When a pool cleaner stops or is lifted out, the dirt in its container must not run back down the inlet. A non-return valve closes the top of the inlet.

Take the front edge of the inlet's throat as the datum, on the centre line:

- Throat: 188 mm wide and 16.9 mm deep, in a flat, level seat facing up.
- Five pegs 3.1 mm ahead of that edge, at 0, ±40 and ±80 mm. Their necks are 3 mm wide and leave 1.2 mm under heads 4.6 mm wide.
- A raised lip surrounds the seat: 195 mm wide inside, from 8.3 mm ahead of the datum to 19.3 mm behind it, with 5 mm corners.
- It must swing open by about 70° at 16 m³/h, and close with the flow gone.
- Up to 33 mm of water stands on it when shut.
- Leaves, sand, chlorine.
- 60,000 a year.

A hinged plate would have a pin for sand to jam. A sheet of EPDM hinges by bending along the throat's front edge and has no joint at all.

At 1.2 mm it just fills the height under the pegs' heads. The flow opens it easily: at 1.4 m/s the water's pressure is 1 kPa, or about 3 N over the throat. Shut, it carries 0.32 kPa × 3,180 mm² = 1 N across a span of only 17 mm.

The outline is 193 x 26.4 mm. It overlaps the throat by 2.5 mm at the ends and 1.8 mm at the rear, and stays at least 0.6 mm clear of the lip, so it can't catch when it swings. The corners are rounded to 4.5 mm for the same reason.

Five 3 mm holes stretch over the heads and hold it. The whole part is one stroke of a steel-rule die.

CAD program (CadQuery, mm):

```python
"""Flap. x across, y rearward, z up from the seat; the throat's front edge lies at y = 26.5."""

import cadquery as cq

DUCT = [(22, 121), (50, 114), (90, 107), (130, 102), (192, 98)]  # z, half width
DUCT_Y = (16, 48)
FLAP_T = 1.2
FLAP_PEGS = [(x, 23.4) for x in (-80, -40, 0, 40, 80)]
MOUTH = DUCT[-1][1]

result = (
    cq.Workplane("XY", origin=(0, 18.8, 0))
    .box(2 * (MOUTH - 1.5), DUCT_Y[1] - 2.8 - 18.8, FLAP_T, centered=(True, False, False))
    .edges("|Z")
    .fillet(4.5)
    .faces(">Z")
    .workplane(origin=(0, 0, 0))
    .pushPoints(FLAP_PEGS)
    .hole(3)
)
```
